We need a tray that carries a spraying drone's two battery packs on the roof of its tank. Datum: tank centre, x across, y rearward.

- Tank: M4 threads in 16 mm heads, 2 mm above the roof, at (±66, -90), (0, 8), (±36, 176) and (0, -138). The last takes a hand screw on a 22 mm washer. Two flat rails, also 2 mm high and 12 mm wide on top, run at x = ±81 from y = -75 to 135.
- Packs: 195 x 65 x 76 mm, 1.9 kg each, lying across at y = 51.5 and 117.5. Full thrust presses them down with 146 N together. Ridges on the tank's roof stop their ends at x = ±99.
- Straps: 20 x 1.2 mm, at x = ±60, passing under the tray and up the packs' outer faces at y = 19 and 150.
- Room: x within ±96, y from -165 to 190.

It gets wet with spray, which must not pool ahead of the packs. Sixty a year.

The packs' weight goes almost straight down into the two rails, so the tray mainly has to locate and tie. A flat 1.5 mm sheet of phenolic laminate does that, does not rust and can be routed in one setting, with no tool to make for sixty pieces.

The body is 178 mm wide, which covers both rails and stays 7 mm inside the room on each side. A tail 108 mm wide reaches the rear screws. At the front a tongue narrows from 72 to 44 mm, enough to seat the 22 mm washer.

Four strap slots, 26 x 4 mm, sit right at the packs' outer faces, so the straps pull straight down. The strap is 1.2 mm thick and passes through the 2 mm gap under the sheet. Ten slanted slots, 48 x 5 mm, drain the open area ahead of the packs. They all lie between the rails, and over the rails the sheet stays whole: the flat tops would close a slot there from below, so that one of 50 x 3.5 mm would drain nothing and hold about 0.26 ml of spray. Screw holes are 4.5 mm, and the outer corners are rounded by 3 or 4 mm.

The model, in OpenSCAD:

```openscad
// Tray.

$fn = 96;

SIDES = [1, -1];
M4_CLEAR = 4.5;
TRAY_W = 178;
TRAY_FRONT = -102;
TRAY_TONGUE = -157;
TRAY_TONGUE_W = 44;
TRAY_ROOT_W = 72;
TRAY_BACK = 160;
TRAY_TAIL = 184;
TRAY_TAIL_W = 108;
TRAY_T = 1.5;
TRAY_KNOB = [0, -138];
TRAY_SCREWS = [[66, -90], [-66, -90], [0, 8]];
CLIP_SCREWS = [[36, 176], [-36, 176]];
VENT_X = 46;  // between the rails, which would close them from below
VENT_YS = [-58, -42, -26, -10, 6];
VENT = [48, 5];
VENT_ANGLE = 33;
PACK = [195, 65, 76];
PACK_YS = [51.5, 117.5];
STRAP_T = 1.2;
STRAP_X = 60;
STRAP_SLOT = [26, 4];
STRAP_YS = [PACK_YS[0] - PACK[1] / 2, PACK_YS[1] + PACK[1] / 2];
eps = 0.01;

function xy(corner) = [corner[0], corner[1]];
function unit(v) = v / norm(v);

// The arc of radius r that rounds corner p between its neighbours a and b.
function arc(a, p, b, r) =
    let (
        u = unit(a - p),
        v = unit(b - p),
        half_angle = acos(u * v) / 2,
        centre = p + unit(u + v) * r / sin(half_angle),
        start = p + u * r / tan(half_angle) - centre,
        from = atan2(start[1], start[0]),
        turn = sign(v[0] * u[1] - v[1] * u[0]) * (180 - 2 * half_angle),
        steps = ceil($fn * abs(turn) / 360)
    )
    [for (i = [0:steps]) centre + r * [cos(from + turn * i / steps), sin(from + turn * i / steps)]];

// A closed outline; the third number rounds that corner.
module outline(corners) {
    n = len(corners);
    polygon([
        for (i = [0:n - 1])
            each arc(xy(corners[(i + n - 1) % n]), xy(corners[i]), xy(corners[(i + 1) % n]), corners[i][2])
    ]);
}

module slot(size) {
    hull()
        for (s = SIDES)
            translate([s * (size[0] - size[1]) / 2, 0])
                circle(d = size[1]);
}

side = TRAY_W / 2;
root = TRAY_ROOT_W / 2;
tip = TRAY_TONGUE_W / 2;
half = [
    [tip, TRAY_TONGUE, 4],
    [root, TRAY_FRONT, 4],
    [side, TRAY_FRONT, 3],
    [side, TRAY_BACK, 3],
    [TRAY_TAIL_W / 2, TRAY_BACK, 4],
    [TRAY_TAIL_W / 2, TRAY_TAIL, 4]
];
other_half = [for (i = [len(half) - 1:-1:0]) [-half[i][0], half[i][1], half[i][2]]];

module tray() {
    linear_extrude(TRAY_T)
        difference() {
            outline(concat(half, other_half));
            for (s = SIDES, y = VENT_YS)
                translate([s * VENT_X, y])
                    rotate(-s * VENT_ANGLE)
                        slot(VENT);
            for (s = SIDES, y = [STRAP_YS[0] - STRAP_T / 2, STRAP_YS[1] + STRAP_T / 2])
                translate([s * STRAP_X, y])
                    slot(STRAP_SLOT);
            for (p = concat(TRAY_SCREWS, CLIP_SCREWS, [TRAY_KNOB]))
                translate(p)
                    circle(d = M4_CLEAR);
        }
}

tray();
```
